The hand pump of a 30 t jack needs its piston rod: 2,000 a year. Heights count from the pump body's top face, with the rod fully down.

- Bore: 10 mm, full diameter from 3 to 56 mm below the face. Above that a 15 degree lead-in opens to 11.6 mm, and its edge, rounded to a 0.5 mm radius, widens the mouth to 12.4 mm at the face. The face is a hexagon 24 mm across flats.
- Stroke: 24 mm up from the lowest position, which the rod itself must set by landing on the face.
- Drive: a 7.9 mm cross pin, 24 mm above the face, in a fork with an 8.8 mm gap. The fork rocks through 45 degrees.
- Loads: 5.2 kN down against oil at 66.6 MPa, with up to 400 N sideways at the pin at the top of the stroke. When a user leans on the handle, the rod lands with about 7 kN.
- It must seal for thousands of strokes in mineral oil.

The sideways push matters most. At the top of the stroke the pin is 51 mm above the first guided point, so 400 N gives 20 N·m. On the 9.95 mm stem that is about 210 MPa, plus 67 MPa of compression. The rod is 42CrMo4, quenched and tempered to a yield of 750 MPa, and its stem is ground for the seal and the bore.

The stem is 55 mm long and stops 1 mm short of the end of the full bore. A groove 4 mm from its tip, 6.7 mm across and 4.15 mm wide, holds an O-ring and a backing ring. The backing ring bridges the running gap behind the O-ring.

An 18 mm collar, 5 mm high, sets the bottom of the stroke. It lands on about 134 mm², so 7 kN gives 52 MPa.

Above it, two milled flats leave a tongue 7.94 mm thick, with 0.43 mm a side in the fork. The 8 mm eye is reamed.

The part in OpenSCAD (millimetres):

```openscad
/*
Plunger, standing on its tip.

Z counts from the stem's tip, 55 mm below the pump body's top face with the rod fully down.
PUMP_TOP, PLUNGER_Z and PIVOT_Z count from the underside of the jack's base.
*/

$fn = 96;

SLAB = 7.94;
CHAMFER = 1;
PUMP_TOP = 78;
PLUNGER_D = 10;
PLUNGER_PLAY = 0.05;
PLUNGER_Z = 23;
// O-ring 6.5 x 2 with backing ring
PLUNGER_GROOVE_D = 6.7;
PLUNGER_GROOVE_Z = 4;
PLUNGER_GROOVE_W = 4.15;
HEAD_D = 18;
COLLAR_H = 5;
PIVOT_Z = 102;
PIVOT_D = 8;
LINK_T = SLAB;

PLUNGER_STEM = PUMP_TOP - PLUNGER_Z;
PLUNGER_EYE = PIVOT_Z - PLUNGER_Z;
PLUNGER_LENGTH = PLUNGER_EYE + HEAD_D / 2;

module plunger() {
    stem_r = (PLUNGER_D - PLUNGER_PLAY) / 2;
    groove_r = PLUNGER_GROOVE_D / 2;
    groove_top = PLUNGER_GROOVE_Z + PLUNGER_GROOVE_W;
    head_r = HEAD_D / 2;

    rotate_extrude()
        polygon([
            [0, 0],
            [stem_r - CHAMFER / 2, 0],
            [stem_r, CHAMFER / 2],
            [stem_r, PLUNGER_GROOVE_Z],
            [groove_r, PLUNGER_GROOVE_Z],
            [groove_r, groove_top],
            [stem_r, groove_top],
            [stem_r, PLUNGER_STEM],
            [head_r, PLUNGER_STEM],
            [head_r, PLUNGER_LENGTH - CHAMFER],
            [head_r - CHAMFER, PLUNGER_LENGTH],
            [0, PLUNGER_LENGTH]
        ]);
}

module cheeks() {
    for (side = [-1, 1])
        translate([side * (LINK_T + HEAD_D) / 2, 0, PLUNGER_STEM + COLLAR_H])
            linear_extrude(PLUNGER_LENGTH)
                square(HEAD_D, center = true);
}

module pivot() {
    translate([0, 0, PLUNGER_EYE])
        rotate([0, 90, 0])
            cylinder(d = PIVOT_D, h = 2 * HEAD_D, center = true);
}

difference() {
    plunger();
    cheeks();
    pivot();
}
```
